A hollow reducer turns the torch of a welding robot, and this gear drives its input. Heights are measured from the input's end face. The input is 54 mm across, with six M3 threads on a 47.5 mm circle. A fixed sleeve of 35 mm outside diameter passes through the middle, and its collar, 44 mm across, hangs 9 mm above the face. The driving pinion has 36 teeth of module 1, 20°, on an axis 56 mm away; its teeth reach from 1.5 mm below the face to 7.5 mm above. The gear takes up to 3.2 N m at 2100 rpm, reversing, in semi-fluid grease. We need 600 a year.

Height is short: the teeth end 1.5 mm under the fixed collar, which is too little for a screw head on top. The heads therefore lie in a well 56 mm across, on a web whose top is 5.8 mm above the gear's lower face. An M3 head is 3 mm high and ends 0.2 mm below the top.

At 56 mm centres the pinion calls for 76 teeth. A recess 1.5 mm deep fits over the 54 mm input and centres the gear, so the screws only clamp. The 37 mm bore clears the sleeve by 1 mm.

The tooth force is just 3.2 / 0.038 = 84 N, but the pair reverses fast and often. So the gear is hobbed from 16MnCr5 and case-hardened against wear, and the recess is ground last so that the teeth run true.

The model, in build123d:

```python
"""J6 wheel. Its lower face is z = 0, and the input's end face lies at z = 1.5."""

import math
from typing import NamedTuple
from build123d import *

LEAD = 0.5  # lead-in chamfer of seats and pilots
PITCH = {3: 0.5, 4: 0.7, 5: 0.8, 6: 1, 8: 1.25, 10: 1.5, 12: 1.75, 16: 2}
CLEAR = {3: 3.4, 4: 4.5, 5: 5.5, 6: 6.6, 8: 9, 10: 11, 12: 13.5, 16: 18}
SINK = {3: 6, 4: 7.5, 5: 9.5, 6: 11, 8: 15, 10: 18, 12: 20}  # counterbores


def polar(r, angle):
    return r * math.cos(math.radians(angle)), r * math.sin(math.radians(angle))


def circle_of(d, count, start=0):
    return [polar(d / 2, start + 360 * k / count) for k in range(count)]


def facing(way, *origin):
    """A plane that looks along a signed axis. Its x is the next axis in turn: y for X, z for Y, x for Z."""
    axis, sign = "XYZ".index(way[1]), 1 if way[0] == "+" else -1
    return Plane(origin, x_dir=[k == (axis + 1) % 3 for k in range(3)], z_dir=[sign * (k == axis) for k in range(3)])


UNDERSIDE = facing("-Z", 0, 0, 0)


class Holes(NamedTuple):
    """Holes that enter the plane at its points. Kind: drill, tap, ream or flat (flat-bottomed). Sink: a counterbore's diameter and depth. Mouth: the chamfer where they enter."""
    plane: Plane
    points: list
    d: float
    depth: float
    kind: str = "drill"
    sink: tuple = (0, 0)
    through: bool = False
    fine: float = 0
    mouth: float = 0

    @property
    def pitch(self):
        return self.fine or PITCH[self.d]

    def seats(self, lift=0):
        """Where screw heads bear: in the counterbores, or lifted by what they clamp."""
        return [self.plane.location * Pos(u, v, lift - self.sink[1]) for u, v in self.points]

    def threads(self):
        return [{"male": False, "d": self.d, "pitch": self.pitch, "from": list(a.position), "to": list(b.position)} for a, b in zip(self.seats(), self.seats(-self.depth))]

    @property
    def drilled(self):
        """Diameter and full depth of the drill that goes first."""
        if self.kind == "tap":
            return round((self.d - self.pitch) * 20 + 0.01) / 20, self.depth + 3 * self.pitch
        return (self.d - 0.2, self.depth + 1) if self.kind == "ream" else (self.d, self.depth)


def screw_holes(plane, points, size, depth, sunk=0):
    return Holes(plane, points, CLEAR[size], depth, "drill", (SINK[size], sunk) if sunk else (0, 0), True)


def drill(*patterns):
    """Cuts hole patterns into the part being built."""
    for holes in patterns:
        first, reach = holes.drilled
        outline = [(0, 0), (holes.d / 2, 0), (holes.d / 2, -holes.depth), (0, -holes.depth)]
        if not holes.through and holes.kind != "flat":
            outline[3:] = [(first / 2, -holes.depth), (first / 2, -reach)] * (first < holes.d) + [(0, -reach - first / 2 * math.tan(math.radians(20)))]
        if holes.sink[0]:
            outline[1:2] = [(holes.sink[0] / 2, 0), (holes.sink[0] / 2, -holes.sink[1]), (holes.d / 2, -holes.sink[1])]
        if holes.mouth:
            outline[1:2] = [(outline[1][0] + holes.mouth, 0), (outline[1][0], -holes.mouth)]
        with Locations(*[holes.plane.location * Pos(u, v) for u, v in holes.points]):
            add(turned(outline), mode=Mode.SUBTRACT)


class Seat(NamedTuple):
    """A bored seat that enters the plane at its origin."""
    plane: Plane
    d: float
    depth: float


def bore(*seats):
    """Cuts seats, each with its lead-in, into the part being built."""
    for plane, d, depth in seats:
        add(turned([(0, 0), (d / 2 + LEAD, 0), (d / 2, -LEAD), (d / 2, -depth), (0, -depth)], plane), mode=Mode.SUBTRACT)


def outline_of(points, plane=Plane.XY):
    """A sketch through corners (u, v), or (u, v, radius) where one is rounded."""
    with BuildSketch(plane) as sketch:
        twice_area = sum(a[0] * b[1] - a[1] * b[0] for a, b in zip(points, [*points[1:], points[0]]))
        Polygon(*[p[:2] for p in (points if twice_area > 0 else points[::-1])], align=None)
        for u, v, radius in (p for p in points if len(p) == 3):
            fillet(sketch.vertices().sort_by_distance((u, v))[0], radius)
    return sketch.sketch


def turned(points, plane=Plane.XY):
    """The solid that a half section (radius, height) sweeps about the plane's normal."""
    with BuildPart() as solid:
        revolve(outline_of(points, Plane(plane.origin, x_dir=plane.x_dir, z_dir=-plane.y_dir)), Axis(plane.origin, plane.z_dir))
    return solid.part


class Wave(NamedTuple):
    """Closed hollow strain wave unit with a crossed roller bearing. Its flange seats on z = 0, the output looks to +z."""
    flange_d: float
    flange: float
    pcd: float
    screw: int
    body: float
    depth: float
    out: float
    bore: float
    output: float
    output_pcd: float
    output_screw: int
    input_d: float
    input_pcd: float
    input_screw: int
    input_end: float


WAVE_J5 = Wave(115, 9, 102, 4, 90, 27.5, 21, 29, 76, 57, 4, 42, 35.5, 3, 34.5)
WAVE_J6 = WAVE_J5._replace(flange_d=124, flange=11, pcd=112, screw=6, bore=41, output_pcd=66, input_d=54, input_pcd=47.5)  # the large-bore series, for the torch's lead
INPUT_SCREWS = 6
GEAR_MODULE = 1
WHEEL_TEETH = 76
GEAR_WIDTH = 9
BACKLASH = 0.05


def wave_input_taps(w):
    return Holes(facing("-Z", 0, 0, -w.input_end), circle_of(w.input_pcd, INPUT_SCREWS), w.input_screw, 2.4 * w.input_screw, "flat")


def spur_outline(teeth):
    """Involute teeth of 20 degrees, one of them on +x."""
    pitch = GEAR_MODULE * teeth / 2
    base, root, tip = pitch * math.cos(math.radians(20)), pitch - 1.25 * GEAR_MODULE, pitch + GEAR_MODULE
    involute = lambda r: math.tan(math.acos(min(base / r, 1))) - math.acos(min(base / r, 1))
    half = lambda r: math.degrees((math.pi * GEAR_MODULE / 2 - BACKLASH) / (2 * pitch) + involute(pitch) - involute(r))
    with BuildSketch() as outline:
        with BuildLine():
            for k in range(teeth):
                rising, falling = ([polar(r, 360 * k / teeth + side * half(r)) for r in (root, pitch, tip)] for side in (-1, 1))
                ThreePointArc(*rising)
                Line(rising[2], falling[2])
                ThreePointArc(*falling[::-1])
                Line(falling[0], polar(root, 360 * (k + 1) / teeth - half(root)))
        make_face()
    return outline.sketch


WHEEL_BORE = 37
WHEEL_PILOT = 1.5
WHEEL_WELL_R, WHEEL_WEB = 28, 5.8  # the screws' heads lie in a well
WHEEL_WELL = [(WHEEL_WELL_R, GEAR_WIDTH), (WHEEL_WELL_R, WHEEL_WEB + 1), (WHEEL_WELL_R - 1, WHEEL_WEB), (WHEEL_BORE / 2, WHEEL_WEB)]
WHEEL_HOLES = screw_holes(Plane.XY.offset(WHEEL_WEB), wave_input_taps(WAVE_J6).points, WAVE_J6.input_screw, WHEEL_WEB)
WHEEL_RECESS = Seat(UNDERSIDE, WAVE_J6.input_d, WHEEL_PILOT)

with BuildPart() as wheel:
    extrude(spur_outline(WHEEL_TEETH), amount=GEAR_WIDTH)
    add(turned([(0, GEAR_WIDTH), *WHEEL_WELL, (WHEEL_BORE / 2, 0), (0, 0)]), mode=Mode.SUBTRACT)
    bore(WHEEL_RECESS)
    drill(WHEEL_HOLES)

result = wheel.part
```
